On our pallet shuttle a crank-mounted roller has to raise a deck and also pull it back down. This part links roller and deck; 400 are needed each year.

Use the lift shaft's axis as datum, with the deck down. The roller is 32 mm in diameter and 14 mm wide. Its centre moves on a 20 mm radius, half a turn from straight below the axis to straight above. The deck moves only vertically. A pad under the deck has its flat underside 74 mm above the axis, with holes for two M8 screws at −36 and +5 mm along the lane.

The chassis floor lies 63 mm below the axis. Across the lane there is 20.5 mm between the crank's face and a running chain, but only 19 mm at the chain's tensioner; the roller starts 1 mm from that face, and the pad's holes lie 9 mm from it.

The roller pushes with up to 5.5 kN, in dust and with little lubrication.

The roller moves 20 mm to each side while the deck goes straight up, so the part needs a horizontal slot. Its straight track is 44 mm long between end centres, leaving 2 mm beyond the roller's travel at each end. At 32.2 mm high, it lets the roller turn freely with little lost motion on reversal.

I cut the outline from 15 mm 42CrMo4 plate by laser. That is 1 mm thicker than the roller is wide, and fits the 19 mm space: centred on the pad's holes, it clears the crank by 1.5 mm and the tensioner by 2.5 mm. The track is milled, induction hardened and ground, because it takes the full 5.5 kN on a small contact area.

The body is 100 mm wide, leaving about 12 mm beside the slot. The strip below it is also about 12 mm, since it only pulls the deck down. The lower edge stays 15 mm above the floor.

The top edge is milled flat for the pad and tapped with two M8 holes, 16 mm deep.

CAD program (CadQuery, mm):

```python
"""Yoke. The origin lies on the lift shaft's axis with the deck down; x runs along the lane, y up, and z = 0 is the face toward the crank."""

import cadquery as cq

HEIGHT = 160
SHEET = 4
PITCH = {3: 0.5, 4: 0.7, 5: 0.8, 6: 1, 8: 1.25, 10: 1.5, 12: 1.5}
THROW = 20
LIFT_Z = 66
FOLLOWER_D = 32
YOKE_T = 15
YOKE_W = 100
YOKE_LOW = 18
YOKE_SCREW_YS = (-36, 5)
YOKE_PLAY = 0.2
YOKE_TRACK = 2 * THROW + 4
PAD_T = 12
TREAD_T = 4
DECK_TOP = HEIGHT - TREAD_T
PAD_TOP = DECK_TOP - SHEET
PAD_LOW = PAD_TOP - PAD_T


def drilled(places, d, depth):
    return places.circle(d / 2).extrude(depth)


def tapped(places, d, depth):
    """A blind thread, with its core hole three pitches deeper."""
    return drilled(places, d, depth).union(
        drilled(places, d - PITCH[d], depth + 3 * PITCH[d])
    )


top, low = PAD_LOW - LIFT_Z, YOKE_LOW - LIFT_Z
slot_d = FOLLOWER_D + YOKE_PLAY

plate = (
    cq.Workplane("XY", origin=(0, low, 0))
    .box(YOKE_W, top - low, YOKE_T, centered=(True, False, False))
    .edges("|Z")
    .edges("<Y")
    .fillet(20)
)
track = (
    cq.Workplane("XY", origin=(0, -THROW - YOKE_PLAY / 2, 0))
    .slot2D(YOKE_TRACK + slot_d, slot_d)
    .extrude(YOKE_T)
)
screws = cq.Workplane("XZ", origin=(0, top, YOKE_T / 2)).pushPoints(
    [(y, 0) for y in YOKE_SCREW_YS]
)

result = plate.cut(track).cut(tapped(screws, 8, 16))
```
